- Carriers are washed and spun in an upright rack that swings about a vertical axis. This is the shelf for its middle and top places.
- Datum: the swing axis, with x pointing to the rack's closed side.
- The rack's side walls have their inner faces at y = ±122 mm, from x = -80 to 88.
- Two 8 mm rails pass through at x = 90, y = ±103. A 6 mm wire hoop stands at x = -117, y = ±66. In the middle place a second one stands at x = -16, y = ±45.
- A cassette of 0.65 kg stands on its side walls, 96 to 106 mm from the centreline. The middle place also takes a box lid on edge, 222 mm wide.
- At 300 rpm a cassette pushes the rails outward with 190 N; the shelf holds them.
- Spray must pass and water must drain.
- As the rack swings, it passes the rotor's braces, 166 mm from the swing axis; stay clear.
- Water at 60 °C, surfactant; no rust, no particles.
- 240 a year.

A flat 3 mm sheet is enough, because the large load lies in its plane: the rails pull it edgewise, and the cassette's weight is only 6 N.

The sheet measures 227 x 244 mm, and its four corners are cut off. A square back corner would reach √(125² + 122²) = 175 mm from the swing axis and hit the braces at 166. As cut, the shelf reaches 150.

Four windows and a middle slot open 43% of the area for spray and drainage. What remains lies where it is needed: a 26 mm strip along each side under the cassette's walls, and a 22 mm rib for the second hoop. The top shelf doesn't need that hoop's holes, but with them one part serves both places.

Holes are 0.2 mm larger than the bars, which are welded in. The shelf is laser-cut 316L, electropolished with the rack so that it drains clean and sheds nothing onto the carriers.

The part in OpenSCAD (millimetres):

```openscad
// Ladder shelf.

$fn = 96;

LADDER_HALF = 122;
LADDER_T = 3;
LADDER_X = [-80, 88];
STRAP_X = 107;
CARRIER_RAIL_D = 8;
CARRIER_RAILS = [[90, -103], [90, 103]];
HOOP_D = 6;
HOOP_X = -117;
HOOP_SPAN = 132;
BOX_DEPTHS = [120, 95];
BOX_HOOP_SPAN = 90;
BOX_PLAY = 4;
HOOP_RIB_W = 22;

RAIL_FACE_X = CARRIER_RAILS[0][0] - CARRIER_RAIL_D / 2;
BOX_HOOP_X = [for (deep = BOX_DEPTHS) RAIL_FACE_X - deep - BOX_PLAY - HOOP_D / 2];

function centred(w, h, at = [0, 0]) =
    [at[0] - w / 2, at[0] + w / 2, at[1] - h / 2, at[1] + h / 2];

// box is [left, right, front, back]
module rect(box, r) {
    translate([box[0] + r, box[2] + r])
        offset(r = r)
            square([box[1] - box[0] - 2 * r, box[3] - box[2] - 2 * r]);
}

module holes(d, points) {
    for (p = points)
        translate(p) circle(d = d);
}

// A carrier's footprint, open for spray and drainage, with a rib for the box hoop.
module shelf_outline(half, box_hoop_x) {
    edge = [
        [HOOP_X - 8, 72],
        [LADDER_X[0], half],
        [LADDER_X[1], half],
        [STRAP_X - 5, half - 14]
    ];

    difference() {
        polygon(concat(edge, [for (i = [len(edge) - 1 : -1 : 0]) [edge[i][0], -edge[i][1]]]));

        for (way = [-1, 1]) {
            window = centred(152, 68, [0, way * 62]);
            rect([window[0], box_hoop_x - HOOP_RIB_W / 2, window[2], window[3]], 10);
            rect([box_hoop_x + HOOP_RIB_W / 2, window[1], window[2], window[3]], 10);
        }

        holes(CARRIER_RAIL_D + 0.2, CARRIER_RAILS);
        holes(HOOP_D + 0.2, [
            for (hoop = [[HOOP_X, HOOP_SPAN], [box_hoop_x, BOX_HOOP_SPAN]], way = [-1, 1])
                [hoop[0], way * hoop[1] / 2]
        ]);
    }
}

linear_extrude(height = LADDER_T)
    difference() {
        shelf_outline(LADDER_HALF, BOX_HOOP_X[1]);
        rect([-104, 86, -14, 14], 10);
    }
```
